A motor's angle sensor reads a small magnet that turns with the rotor. The magnet needs a carrier on the end of the steel shaft.

- Shaft end: 10 mm across with a 0.5 mm chamfer, so its face is flat out to 9 mm. In it is a 5 mm bore, 7.5 mm deep, with its mouth opened to 6.4 mm by a 60° centre.
- Magnet: a disc 6 mm across and 2.5 mm thick, magnetised across its diameter. The angle's zero is set electrically, so it needs no mark.
- Sensor chip: its face lies 8.9 mm from the shaft's end face, on the axis. The gap to the magnet is to be 1 mm.
- The steel must not draw the magnet's field away from the chip.
- Room round the axis: a 19 mm hole.
- Up to 3,000 rpm, about 120 °C, no load but its own weight.
- Needed: 2,000 a year.

Steel close behind the magnet would short its field, so the carrier is brass and also acts as a spacer. It stands 7.9 mm out of the shaft, which leaves the 1 mm gap to the chip. The magnet's back then lies 5.4 mm from the steel.

The magnet sits in a pocket 6.06 mm across and 2.5 mm deep, flush with the end. This leaves 0.03 mm all round for adhesive. The head is 9 mm across, so about 1.5 mm of brass surrounds the magnet, well inside the 19 mm hole.

A shank of 4.97 mm by 6 mm goes into the shaft's bore, again with a thin glue gap. Bonding is enough, as the piece carries no torque. The head's underside rests on the shaft's face outside the centred mouth and sets the height.

Every surface is round about one axis, so the holder is turned from C360 bar, which cuts cleanly. That keeps pocket and shank concentric.

The model, in FreeCAD:

```python
"""Magnet holder."""

import FreeCAD as App
import Part
from FreeCAD import Vector

EDGE = 0.3  # broken edge
RING_AT = 20
RING_L = 31
SHIELD_AT, SHIELD_T = RING_AT + RING_L, 7.5
HOUSING_AT, HOUSING_L = SHIELD_AT + SHIELD_T, 122.5
GLUE = 0.03
ROTOR_AT = 41
ROTOR_L = 149
REAR_AT = HOUSING_AT + HOUSING_L
POST_Z = 19
ENCODER_GAP = 1
HALL_CHIP, SENSE_MAGNET = (4.4, 5, 1.1), (6, 2.5)
HOLDER_D, HOLDER_SHANK_D, HOLDER_SHANK_L = 9, 5, 6
HOLDER_L = REAR_AT + POST_Z - HALL_CHIP[2] - ENCODER_GAP - ROTOR_AT - ROTOR_L


def chamfered(corners):
    """A turned outline as (radius, z), with its chamfers cut."""
    points, out = [Vector(c[0] / 2, 0, c[1]) for c in corners], []
    for k, (corner, at) in enumerate(zip(corners, points)):
        ends = (points[k - 1], points[(k + 1) % len(points)])
        out += [at + (end - at).normalize() * corner[2] for end in ends] if len(corner) > 2 else [at]
    return out


def turned(corners):
    points = chamfered(corners)
    half = Part.Face(Part.makePolygon(points + points[:1]))
    return half.revolve(Vector(0, 0, 0), Vector(0, 0, 1), 360)


HOLDER_OUTLINE = [
    (0, -HOLDER_SHANK_L), (HOLDER_SHANK_D - GLUE, -HOLDER_SHANK_L, EDGE), (HOLDER_SHANK_D - GLUE, 0), (HOLDER_D, 0), (HOLDER_D, HOLDER_L, EDGE),
    (SENSE_MAGNET[0] + 2 * GLUE, HOLDER_L, 0.2), (SENSE_MAGNET[0] + 2 * GLUE, HOLDER_L - SENSE_MAGNET[1]), (0, HOLDER_L - SENSE_MAGNET[1])]

holder = turned(HOLDER_OUTLINE)

result = holder
Part.show(result)
```
